Leads from a motor's winding cross a cast metal web. This piece protects them from its edges and holds them apart.

- Datum: the web's rear face. The web is 3 mm thick.
- Passage: 13.64 × 4.84 mm at the web's front face, widening by 1° a side to 13.75 × 4.95 mm at its rear face, with 0.8 mm corners, its middle 16 mm from the motor's axis, long side across.
- Close by: on the web's front, a round hub of 13.4 mm radius about the axis; on its rear, a cup wall of 19.9 mm radius.
- Leads: three of 1.3 mm, and one pair of 0.6 mm leads side by side. They already have fittings on both ends, so they can't be threaded through.
- Fitted from the rear by hand; must stay put under vibration.
- Up to 125 °C.
- 20,000 a year.

Leads that can't be threaded have to enter sideways. Four 1.3 mm holes at 2.7 mm pitch each open through a slit in one long side. Once the bush is in place, the passage's wall closes the slits. For the 1.3 mm leads the slits are 1 mm wide. The pair's slit is only 0.3 mm: one of 1 mm would be 0.4 mm wider than a 0.6 mm lead, so the leads could slip along it to the metal wall and chafe there. The soft wall still lets them be pressed in.

That calls for a soft material that bears 125 °C, so it is silicone, pressed in a mould that parts under the rim.

The body tapers as the passage does and is 0.13 mm larger on every side, so it squeezes the 1.3 mm leads and grips the web. Behind the web a 1.2 mm rim stops it. The rim has no overhang on the slit side, because the cup's wall is too near.

In front, a tapered nose 2 mm long leads the way in. Barbs of 0.8 mm catch on the web's front face at the two short ends only, since the hub leaves no room along the long side.

The part in FreeCAD (millimetres):

```python
"""Lead bush. z = 0 is the web's rear face, with +z to the rear and +y toward the motor's axis. The leads are pressed in through the slits, which the passage's wall then covers."""

import math

import FreeCAD as App
import Part
from FreeCAD import Vector

DRAFT = 1
LEAD_D = 1.3
WEB_T = 3
PASSAGE_L = 13.6
PASSAGE_W = 4.8
PASSAGE_CORNER = 0.8
BUSH_GRIP, BUSH_RIM, BUSH_RIM_T, BUSH_PITCH, BUSH_SLIT, BUSH_BARB, BUSH_NOSE = 0.2, 1, 1.2, 2.7, 1, 0.8, 2
PAIR_SLIT = 0.3  # keeps the thermistor's 0.6 mm leads in their hole


def rounded_rectangle(length, width, radius, center):
    x, y = length / 2 - radius, width / 2 - radius
    arcs = []
    for cx, cy, start in ((x, y, 0), (-x, y, 90), (-x, -y, 180), (x, -y, 270)):
        points = []
        for angle in (start, start + 45, start + 90):
            a = math.radians(angle)
            points.append(center + Vector(cx + radius * math.cos(a), cy + radius * math.sin(a), 0))
        arcs.append(points)
    edges = []
    for i, points in enumerate(arcs):
        edges.append(Part.Arc(*points).toShape())
        edges.append(Part.LineSegment(points[2], arcs[(i + 1) % 4][0]).toShape())
    return Part.Wire(edges)


def slot(length, width, z):
    r = width / 2
    x = length / 2 - r
    return Part.Wire([
        Part.Arc(Vector(x, -r, z), Vector(x + r, 0, z), Vector(x, r, z)).toShape(),
        Part.LineSegment(Vector(x, r, z), Vector(-x, r, z)).toShape(),
        Part.Arc(Vector(-x, r, z), Vector(-x - r, 0, z), Vector(-x, -r, z)).toShape(),
        Part.LineSegment(Vector(-x, -r, z), Vector(x, -r, z)).toShape(),
    ])


def passage_outline(grow=0, z=0):
    return rounded_rectangle(PASSAGE_L + 2 * grow, PASSAGE_W + 2 * grow, PASSAGE_CORNER + grow, Vector(0, 0, z))


BUSH_HOLES = [BUSH_PITCH * k for k in (-1.5, -0.5, 0.5, 1.5)]  # U, V, W, thermistor

rim_outline = rounded_rectangle(PASSAGE_L + 2 * BUSH_RIM, PASSAGE_W + BUSH_RIM, 2 * BUSH_RIM, Vector(0, BUSH_RIM / 2, 0))
rim = Part.Face(rim_outline).extrude(Vector(0, 0, BUSH_RIM_T))

taper = WEB_T * math.tan(math.radians(DRAFT))
grip = Part.makeLoft([passage_outline(BUSH_GRIP), passage_outline(BUSH_GRIP - taper, -WEB_T)], True, True)

# Nose, with a barb at each end that catches on the web's front face
nose = Part.makeLoft([
    slot(PASSAGE_L + 2 * BUSH_BARB, PASSAGE_W - 0.4, -WEB_T),
    slot(PASSAGE_L - BUSH_BARB, PASSAGE_W - BUSH_BARB, -WEB_T - BUSH_NOSE),
], True, True)

bush = rim.fuse(grip).fuse(nose).removeSplitter()

for x, slit in zip(BUSH_HOLES, (BUSH_SLIT, BUSH_SLIT, BUSH_SLIT, PAIR_SLIT)):
    r, h = LEAD_D / 2, slit / 2
    y = -math.sqrt(r**2 - h**2)
    right, left = Vector(x + h, y, BUSH_RIM_T), Vector(x - h, y, BUSH_RIM_T)
    arc = Part.Arc(right, Vector(x, r, BUSH_RIM_T), left).toShape()
    sides = Part.makePolygon([
        left,
        Vector(x - h, -PASSAGE_W, BUSH_RIM_T),
        Vector(x + h, -PASSAGE_W, BUSH_RIM_T),
        right,
    ])
    hole = Part.Face(Part.Wire([arc] + sides.Edges))
    bush = bush.cut(hole.extrude(Vector(0, 0, -BUSH_RIM_T - WEB_T - BUSH_NOSE)))

result = bush
Part.show(result)
```
